This disc joins the magnet ring of an outer-rotor motor to its shaft. z runs backward from the outer face of the module's front plate.

- Shaft: 10.025 mm, to z 28; gear teeth in front of z 18. Key 3 x 3 x 8 mm, centred at z 23, top at radius 6.2 mm.
- Steel yoke: bore 116 mm, rear end z 23.
- Magnets in the yoke: 42, each 7° wide, 2.5 mm thick, rear ends at z 19.2; to be spaced and driven.
- Ball bearing: bore 17 mm, z 25 to 30, inner ring up to 19.9 mm.
- Encoder ring: bore 15 mm, z 30.1 to 31.6.
- Fixed parts: cover with 20 mm bore, back at z 21.7; stator core of 110 mm diameter, to z 19.3; winding to z 21.6, inside 107 mm diameter; bearing plate from z 25.6.
- Assembly tool: three M3 screws on a 78 mm circle, 120° apart.
- 7.9 N m peak, 900 rpm; low inertia.
- 500 a year.

The key decides the alloy. At 7.9 N m it presses on about 7.2 mm² of hub with 1.44 kN, or 200 MPa. 6061 would have little in reserve; 7075-T6 yields only at about 500 MPa. The press fit and retaining compound help.

The web is 2 mm thick, at z 22.6 to 24.6, about 1 mm clear of winding and bearing plate. Six windows take out some 23 g and leave 12 mm spokes, three of which hold the tool's M3 threads.

The rim is 116.08 mm for a press in the yoke, and a flange stops it at z 23. Seats 7.2 mm wide, milled into the rim's front edge, leave 42 fingers that space the magnets and take their torque.

The hub is 19.5 mm, 0.25 mm clear of the cover, and steps down to seats for bearing and encoder ring. The front is turned and milled while the slug is solid; turning the back opens the windows.

The model, in CadQuery:

```python
"""Rotor disc."""

import math
import cadquery as cq

LEAD_IN = 0.3
BEARING_BOND = 0.02
REAR_BEARING, REAR_BEARING_Z = (17, 19.9, 26, 5), 25  # 6803
SUN_SEAT = 10
SUN_BACK = 18
KEY_W = 3
KEY_HUB = 1.4
STATOR_OD = 110
STATOR_Z = 7.2
POLES = 42
AIR_GAP = 0.5
MAGNET_T = 2.5
MAGNET_L = 12
YOKE_ID = STATOR_OD + 2 * (AIR_GAP + MAGNET_T)
YOKE_OD = 121
YOKE_END = 23
YOKE_PRESS = 0.08
ROTOR_WEB_Z, ROTOR_BACK, ROTOR_RIM_ID, ROTOR_HUB_D = 22.6, 24.6, 112, 19.5
MAGNET_SEAT_W, MAGNET_SEAT_Z = 7.2, STATOR_Z + MAGNET_L
ROTOR_WINDOWS, ROTOR_WINDOW_ID, ROTOR_WINDOW_OD, ROTOR_SPOKE, ROTOR_CORNER = 6, 44, 100, 12, 5
JACK_CIRCLE, JACK_ANGLES, JACK_THREAD = 78, (0, 120, 240), 3  # the rotor is lowered and drawn by these threads
LIP_Z = REAR_BEARING_Z + REAR_BEARING[3]
CODE_RING, CODE_Z, CODE_GLUE = (20, 15, 1.5), LIP_Z + 0.1, 0.06  # outside, bore, thickness
MAGNET_FACE = CODE_Z + CODE_RING[2]


def polar(r, angle):
    return r * math.cos(math.radians(angle)), r * math.sin(math.radians(angle))


def chamfered(points):
    """Corners (r, z) of a profile; a third number is that corner's chamfer."""
    out = []
    for before, (r, z, *cut), after in zip(points[-1:] + points[:-1], points, points[1:] + points[:1]):
        for to in (before, after) if cut else ():
            share = cut[0] / math.hypot(to[0] - r, to[1] - z)
            out.append((r + (to[0] - r) * share, z + (to[1] - z) * share))
        out += [] if cut else [(r, z)]
    return out


def turned(*points):
    """Turned piece from its half section."""
    return cq.Workplane("XZ").polyline(chamfered(list(points))).close().revolve(360, (0, 0), (0, 1))


def rotor_windows():
    thickness = ROTOR_BACK - ROTOR_WEB_Z
    plane = cq.Workplane("XY", origin=(0, 0, ROTOR_WEB_Z))
    spokes = plane.polarArray(ROTOR_WINDOW_OD / 2, 0, 360, ROTOR_WINDOWS).box(
        ROTOR_WINDOW_OD, ROTOR_SPOKE, thickness, centered=(True, True, False)
    )
    return (
        cq.Workplane("XY", origin=(0, 0, ROTOR_WEB_Z))
        .circle(ROTOR_WINDOW_OD / 2)
        .circle(ROTOR_WINDOW_ID / 2)
        .extrude(thickness)
        .cut(spokes)
        .edges("|Z")
        .fillet(ROTOR_CORNER)
    )


rim, seat, code_seat = (YOKE_ID + YOKE_PRESS) / 2, (REAR_BEARING[0] - BEARING_BOND) / 2, (CODE_RING[1] - CODE_GLUE) / 2
disc = turned(
    (SUN_SEAT / 2, SUN_BACK, LEAD_IN), (ROTOR_HUB_D / 2, SUN_BACK), (ROTOR_HUB_D / 2, ROTOR_WEB_Z), (ROTOR_RIM_ID / 2, ROTOR_WEB_Z),
    (ROTOR_RIM_ID / 2, SUN_BACK), (rim, SUN_BACK, LEAD_IN), (rim, YOKE_END), (YOKE_OD / 2, YOKE_END), (YOKE_OD / 2, ROTOR_BACK, 0.2),
    (ROTOR_HUB_D / 2, ROTOR_BACK), (ROTOR_HUB_D / 2, REAR_BEARING_Z), (seat, REAR_BEARING_Z), (seat, CODE_Z, LEAD_IN), (code_seat, CODE_Z),
    (code_seat, MAGNET_FACE, 0.2), (SUN_SEAT / 2, MAGNET_FACE),
)
disc = disc.cut(rotor_windows())

jack_threads = (
    cq.Workplane("XY", origin=(0, 0, SUN_BACK))
    .pushPoints([polar(JACK_CIRCLE / 2, a) for a in JACK_ANGLES])
    .circle(JACK_THREAD / 2)
    .extrude(MAGNET_FACE - SUN_BACK)
)
disc = disc.cut(jack_threads)

# the fingers between these seats space the magnets and take their torque
magnet_seats = (
    cq.Workplane("XY", origin=(0, 0, SUN_BACK))
    .polarArray(YOKE_ID / 2, 0, 360, POLES)
    .rect(MAGNET_SEAT_W, MAGNET_SEAT_W)
    .extrude(MAGNET_SEAT_Z - SUN_BACK)
)
disc = disc.cut(magnet_seats)

# keyway, DIN 6885
keyway = cq.Workplane("XY", origin=(0, 0, SUN_BACK)).box(
    SUN_SEAT / 2 + KEY_HUB, KEY_W, MAGNET_FACE - SUN_BACK, centered=(False, True, False)
)
disc = disc.cut(keyway)

result = disc
```
